Background: a potted speed controller sits on each arm of a drone, behind the motor. It needs a lid that protects it and sheds its heat to the air. Datum: the middle of the controller's base; x toward the motor, z up.

- Controller: 46 × 97.9 × 13.2 mm (x, y, z). Two M4 screws pass down through it at y ±36. Its flanks have M3 threads at x 16, z 7.2.
- Three motor leads of 6.5 mm leave toward the motor at y −7, 0 and 7, z 3.5.
- A lamp with a flat back, 48 wide and 22 high, is bonded to the end away from the motor, centred at z 12.5. Its 2 mm lead leaves its back at z 3.5.
- The spinning motor bell begins at x 31.
- Rain, hose spray, air up to 40 °C.
- 1200 a year, with no casting tool.

Heat asks for aluminium and a short path, so the cover is milled from 6061-T6 bar and anodised black. The inside is cut first, then the fins, then the two bevels.

It measures 52 × 104 × 25 mm, which keeps it 5 mm from the bell. The room inside is 13 mm high, 0.2 mm less than the controller, so the roof lies on it.

Ten grooves, 3.6 mm wide and 8 mm deep, leave 2.4 mm fins over a 4 mm roof. Their walls add about 10 × 2 × 8 × 48 = 7700 mm² to a plan area of 5400. They open toward the motor but stop 4 mm short of the other end, so no groove breaks the lamp's face.

The M4 heads sink 8 mm, to the grooves' depth, and draw the roof down on the controller. Two M3 screws hold the flanks. A 24 mm notch lets the motor leads out, and an 8 mm one admits the lamp's lead.

The model, in CadQuery:

```python
"""Controller cover. z = 0 is its rim, 0.2 mm above the controller's base."""

import cadquery as cq

CLEAR = {3: 3.4, 4: 4.5, 5: 5.5, 6: 6.6, 8: 9}  # ISO 273 medium
ESC_L = 52
ESC_W = 104
ESC_H = 25
ESC_BEVEL = 11
ESC_ROOM = 13
ESC_SCREW_Y = 36
FINS, FIN_PITCH, FIN_GAP, FIN_DEPTH = 10, 6, 3.6, 8
ESC_NOTCH = (9, 6)
ESC_SIDE_SCREW = (16, 7)
BASE = (True, True, False)

bevelled = (
    cq.Workplane("YZ")
    .polyline([
        (ESC_W / 2, 0),
        (ESC_W / 2, ESC_H - ESC_BEVEL),
        (ESC_W / 2 - ESC_BEVEL, ESC_H),
        (-ESC_W / 2 + ESC_BEVEL, ESC_H),
        (-ESC_W / 2, ESC_H - ESC_BEVEL),
        (-ESC_W / 2, 0),
    ])
    .close()
    .extrude(ESC_L, both=True)
)
room = cq.Workplane("XY").box(ESC_L - 4, ESC_W - 6, ESC_ROOM, centered=BASE).edges("|Z").fillet(5)
side_holes = cq.Workplane("XZ").center(*ESC_SIDE_SCREW).circle(CLEAR[3] / 2).extrude(ESC_W, both=True)

part = (
    cq.Workplane("XY")
    .box(ESC_L, ESC_W, ESC_H, centered=BASE)
    .edges("|Z")
    .fillet(4)
    .intersect(bevelled)
    .cut(room)
    .copyWorkplane(cq.Workplane("XY", origin=(8, 0, ESC_H)))
    .rarray(1, FIN_PITCH, 1, FINS)
    .slot2D(ESC_L + 8, FIN_GAP)
    .cutBlind(-FIN_DEPTH)
    .cut(cq.Workplane("XY", origin=(ESC_L / 2, 0, 0)).box(10, 24, ESC_NOTCH[0], centered=BASE))  # way for the phase leads
    .cut(cq.Workplane("XY", origin=(-ESC_L / 2, 0, 0)).box(10, 8, ESC_NOTCH[1], centered=BASE))  # way for the lamp's lead
    .copyWorkplane(cq.Workplane("XY", origin=(0, 0, ESC_H)))
    .pushPoints([(0, ESC_SCREW_Y), (0, -ESC_SCREW_Y)])
    .cboreHole(CLEAR[4], 8, FIN_DEPTH)
    .cut(side_holes)
)

result = part
```
